Where a 5 mm tether leaves a pipe robot, a cable gland with a 5 mm long M8 × 1 thread has to be anchored in a printed resin tube, 12 mm in outside diameter, that would crack under the load alone. Measured back from the tube's mouth, a keel supports the tube from about 12 mm on, and a chamber for the wire joints starts at 47 mm; the tether runs through the middle. A stuck robot is hauled out with 200 N, and in a bend the tether pulls up to 64° off the tube's axis, 7 mm outside the mouth, in wet and dirty pipe; 20 are needed a year.

Sideways the tether pulls with 200 × sin 64° = 180 N. The bush must hold the thread and also carry this bending back to where the tube is supported. It is turned from brass, which taps cleanly and stands the wet, and it is bonded into the tube.

The head is 9.6 mm across and 10 mm long, with 6.5 mm of full M8 × 1 thread for the gland's 5 mm. Behind it the bush runs on as an 8 mm liner to 38 mm depth. That is well past the start of the keel at 12 mm and still 9 mm short of the chamber.

The liner's 5.6 mm bore passes the tether and leaves a 1.2 mm wall. At the keel the lever is 19.3 mm, so the liner alone would bear 180 × 19.3 / 38.2 = 91 MPa. The stepped outside leaves more resin round the liner than round the head. The rear edges are chamfered 0.3 mm for fitting.

The part in CadQuery (millimetres):

```python
"""Gland bush."""

import cadquery as cq

LEAD = 0.3
SHEATH_BORE = 5.6
GLAND_D = 8
BUSH_D, BUSH_LONG, BUSH_THREAD, GLAND_PITCH = 9.6, 10, 6.5, 1
LINER_D, LINER_LONG = 8, 38  # the bush runs on as a liner, and takes the tether's side pull back to the keel


def turned(points):
    """A piece that is round about Z, from its radii and heights."""
    return cq.Workplane("XZ").polyline(points).close().revolve(360, (0, 0), (0, 1))


def blind_thread(diameter, pitch, thread, hole):
    """A tapped hole below the origin, ending in the tap drill's point."""
    core = (diameter - pitch) / 2
    return turned([(0, 0), (diameter / 2, 0), (diameter / 2, -thread), (core, -thread), (core, 0.6 * core - hole), (0, -hole)])


head, liner = BUSH_D / 2, LINER_D / 2
bush = turned([(0, 0), (head, 0), (head, LEAD - BUSH_LONG), (head - LEAD, -BUSH_LONG), (liner, -BUSH_LONG), (liner, LEAD - LINER_LONG),
               (liner - LEAD, -LINER_LONG), (0, -LINER_LONG)])
bush = bush.cut(blind_thread(GLAND_D, GLAND_PITCH, BUSH_THREAD, BUSH_LONG + 1))
bush = bush.cut(cq.Workplane("XY").circle(SHEATH_BORE / 2).extrude(-LINER_LONG))

result = bush
```
